A gloved hand turns this knob a quarter turn to lock a centrifuge lid to the rotor's hub. Heights are from the knob's face on its slip washer; 500 a year.

- Lid: 40 mm bore from -0.5 to -8.5, sealed by a 37 x 1.5 O-ring. A spiral ring, 1.7 thick on a 37.5 groove, keeps the knob in the lid from below.
- Hub: 30 mm neck up to 2.5, then a 23 mm crown up to 4.5, on which a 19 x 2.5 O-ring seals.
- Three hardened pins, 3 x 8, 120 degrees apart, run in the hub's grooves at -6. Their inner ends stand at radius 11.8. They must not fly out at 12,700 rpm.
- A 5 mm hexagon key must pass through the centre while the lid is locked.
- Torque up to 1.5 N m. Room above: 27 mm.
- Washed and autoclaved.

Two fits keep the lid central: a 39.9 mm sleeve in the lid's bore and a 30.08 pilot on the hub's neck. Both are turned, in 6061-T6, which keeps the spinning mass low.

The pins press into 2.98 holes in the sleeve's wall. At -6 they lie inside the lid's bore, which closes the holes' outer ends, so the spin can't throw them out. The outer O-ring sits above them at -2.7, so the holes stay on the dirty side. Under the ceiling at 6.5, the other ring has 2.0 mm above the crown: 20% squeeze.

The grip is 48 across and 16 high, so 1.5 N m takes about 63 N at its edge. Its eight flutes are 2.5 deep and stop 2 mm below the top. The cup in the top opens to 44 there, and flutes run right through, 43 across, would break into it. An 11 mm hole passes the key. The knob is anodised last, with the pin holes plugged.

The model, in build123d:

```python
"""Knob. The origin is on the face that bears on the slip washer."""

from build123d import *

EDGE = 0.4
BOWL_H = 50
RING_T = 5
RIM_Z = RING_T + BOWL_H
NECK_D, CAM_Z, CROWN_D, HUB_TOP = 30, 70.5, 23, 72.5
LOCK_ENTRY = 330
LOCK_Z = 62
LOCK_PIN_L = 8
LOCK_PIN_HOLE = 2.98
LOCK_PIN_SINK = 3.3
LOCK_PIN_R = 11.8  # pressed in until they meet a setting plug in the knob's bore
DISH_Z = 18.5
LID_BORE = 40
BOSS_Z = 10.5
LID_Z = RIM_Z - 6
KNOB_D, KNOB_H, KEY_HOLE = 48, 16, 11
CUP_MOUTH, CUP_D, CUP_BEVEL, CUP_FLOOR, CUP_ROUND = 44, 39, 1.5, 10, 2
FLUTES, FLUTE_R, FLUTE_DEPTH, FLUTE_H = 8, 30, 2.5, 12
WASHER_T = 0.5
KNOB_Z = DISH_Z + WASHER_T
SLEEVE_D, SLEEVE_L = LID_BORE - 0.1, 12.5
PILOT_D, PILOT_L, SLEEVE_BORE = NECK_D + 0.08, 7, NECK_D + 1.5  # the pilot centres it on the grooved part of the neck, where air gets past
O_GROOVE_W = 2
O_ROOT = 37.5
O_Z = -2.7
NECK_CORD, NECK_ROOT, NECK_GROOVE_W, NECK_LIP = 2.5, 24, 2.1, CROWN_D + 0.3
SHOULDER_Z, CEILING = CAM_Z + 0.5 - LID_Z - KNOB_Z, HUB_TOP + 0.8 * NECK_CORD - LID_Z - KNOB_Z
SNAP_GROOVE_D = 37.5
SNAP_GROOVE_W = 1.85
SNAP_Z = BOSS_Z - KNOB_Z - 0.1 - SNAP_GROOVE_W
KNOB_BORE = [(SLEEVE_BORE / 2 + 1, -SLEEVE_L), (SLEEVE_BORE / 2, 1 - SLEEVE_L), (SLEEVE_BORE / 2, SHOULDER_Z - PILOT_L - 2), (PILOT_D / 2, SHOULDER_Z - PILOT_L),
             (PILOT_D / 2, SHOULDER_Z), (NECK_LIP / 2 + EDGE, SHOULDER_Z), (NECK_LIP / 2, SHOULDER_Z + EDGE), (NECK_LIP / 2, CEILING), (KEY_HOLE / 2, CEILING)]
KNOB_CUP = [(CUP_MOUTH / 2, KNOB_H), (CUP_D / 2, KNOB_H - CUP_BEVEL), (CUP_D / 2, CUP_FLOOR), (KEY_HOLE / 2 + EDGE, CUP_FLOOR), (KEY_HOLE / 2, CUP_FLOOR - EDGE)]
KNOB_GRIP = [(KNOB_D / 2 - EDGE, KNOB_H), (KNOB_D / 2, KNOB_H - EDGE), (KNOB_D / 2, 0)]
KNOB_SLEEVE = [(SLEEVE_D / 2 - EDGE, -SLEEVE_L), (SLEEVE_D / 2, 1 - SLEEVE_L), (SLEEVE_D / 2, 0)]
LOCK_PINS = [Rot(0, 0, LOCK_ENTRY + 120 * k) * Pos(LOCK_PIN_R, 0, LOCK_Z - LID_Z - KNOB_Z) * Rot(0, 90, 0) for k in range(3)]


def turned(outline):
    """A body of revolution about z."""
    with BuildPart(mode=Mode.PRIVATE) as body:
        with BuildSketch(Plane.XZ):
            Polygon(*outline, align=None)
        revolve(axis=Axis.Z)
    return body.part


def band(inner_d, outer_d, z, height):
    """A plain ring, from z upward."""
    return turned([(inner_d / 2, z), (outer_d / 2, z), (outer_d / 2, z + height), (inner_d / 2, z + height)])


def circle_at(body, r, z):
    """The edge that a corner of a turned outline makes."""
    return body.edges().filter_by(GeomType.CIRCLE).sort_by_distance((-r, 0, z))[0]


with BuildPart() as knob:
    add(turned([*KNOB_BORE, *KNOB_CUP[::-1], *KNOB_GRIP, *KNOB_SLEEVE[::-1]]))
    fillet(circle_at(knob, CUP_D / 2, CUP_FLOOR), CUP_ROUND)
    add(band(O_ROOT, KNOB_D, O_Z - O_GROOVE_W / 2, O_GROOVE_W), mode=Mode.SUBTRACT)
    add(band(CROWN_D, NECK_ROOT, CEILING - NECK_GROOVE_W, NECK_GROOVE_W), mode=Mode.SUBTRACT)
    add(band(SNAP_GROOVE_D, KNOB_D, SNAP_Z, SNAP_GROOVE_W), mode=Mode.SUBTRACT)
    with Locations((0, 0, KNOB_H / 2)), PolarLocations(KNOB_D / 2 - FLUTE_DEPTH + FLUTE_R, FLUTES):
        Cylinder(FLUTE_R, FLUTE_H, mode=Mode.SUBTRACT)
    with Locations(*[pin * Pos(0, 0, LID_BORE / 2 - LOCK_PIN_R) for pin in LOCK_PINS]):
        CounterSinkHole(LOCK_PIN_HOLE / 2, LOCK_PIN_SINK / 2, LOCK_PIN_L, 90)

result = knob.part
```
